Two of these links, one on each side of a latched lever, form the upper half of a breaker's closing toggle. Distances across the mechanism are from the lever's mid-plane.

- Upper joint: a rivet with a 3 mm neck; its shoulder holds the link's inner face 1.1 mm from the mid-plane.
- Lower joint: a 4 mm knee pin, parallel to the rivet and 23 mm from it. The link must turn on it.
- Beside each link runs a coil spring, 7.8 mm in diameter, centred 6.9 mm from the mid-plane. Nothing may catch it, including the end of the rivet.
- Load: 120 N of compression in each link, applied suddenly.
- Greased, inside a closed case, for 10,000 operations.
- 200,000 a year.

The spring's near side is 3.0 mm from the mid-plane and the link starts at 1.1 mm, so sheet and rivet end must share 1.9 mm. A link of 1.5 mm steel leaves 0.4 mm, but no room for a rivet head. The outer face is therefore countersunk at 90°, 0.7 mm deep, and the rivet closes flush.

The link is pierced, countersunk and blanked from DC01 strip, then zinc plated. It is 8 mm wide with rounded ends. The holes are 3.1 mm for the rivet and 4.1 mm for the knee pin, and 1.95 mm of steel remains around the larger one.

At that hole the section is (8 − 4.1) × 1.5 = 5.9 mm², so 120 N gives about 20 MPa. Over 23 mm, a strip this thick is far from buckling.

CAD program (build123d, mm):

```python
"""Upper link.

The origin is on the rivet's axis, midway through the sheet; x runs to the knee pin.
The countersunk outer face is at y = -0.75, and the lever's mid-plane at y = 1.85.
"""

from build123d import *

WIDTH = 104.9
UPPER_L = 23
LINK_W = 8
STEEL_T = 1.5
PLAY = 0.1
PIN_D = 4
NECK_D = 3
SINK = 0.7


def outline(corners):
    """A face from (x, y) or (x, y, radius) corners."""
    anticlockwise = sum(a[0] * b[1] - a[1] * b[0] for a, b in zip(corners, corners[1:] + corners[:1])) > 0
    with BuildSketch() as face:
        Polygon(*[c[:2] for c in (corners if anticlockwise else corners[::-1])], align=None)
        for x, y, radius in [c for c in corners if len(c) == 3]:
            fillet(face.vertices().sort_by_distance((x, y, 0))[0], radius)
    return face.face()


def oblong(x0, x1, width, y=0, *radius):
    return [(x, y + side * width / 2, *radius) for x, side in ((x0, -1), (x1, -1), (x1, 1), (x0, 1))]


def across(corners, width, y=0, mode=Mode.ADD):
    """Extrudes a side view (x, z) to a width centred on y."""
    return extrude(Plane.XZ.offset(-y - width / 2) * outline(corners), width, mode=mode)


def rod(point, d, length, y=0, mode=Mode.ADD):
    """A cylinder along y through (x, z)."""
    with Locations((Vector(point).X, y, Vector(point).Y)):
        return Cylinder(d / 2, length, rotation=(90, 0, 0), mode=mode)


def cross_hole(point, d):
    rod(point, d, WIDTH, mode=Mode.SUBTRACT)


def lever(corners, t, holes):
    """A flat stamping on edge, with ((x, z), diameter) holes."""
    with BuildPart() as blank:
        across(corners, t)
        for point, d in holes:
            cross_hole(point, d)
    return blank.part


def link(length):
    return oblong(-LINK_W / 2, length + LINK_W / 2, LINK_W, 0, LINK_W / 2 - 0.5)


UPPER_HOLES = [((0, 0), NECK_D + PLAY), ((UPPER_L, 0), PIN_D + PLAY)]

with BuildPart() as blank:
    add(lever(link(UPPER_L), STEEL_T, UPPER_HOLES))
    with Locations(Plane.XZ.offset(STEEL_T / 2)):
        CounterSinkHole((NECK_D + PLAY) / 2, (NECK_D + PLAY) / 2 + SINK, counter_sink_angle=90)

result = blank.part
```
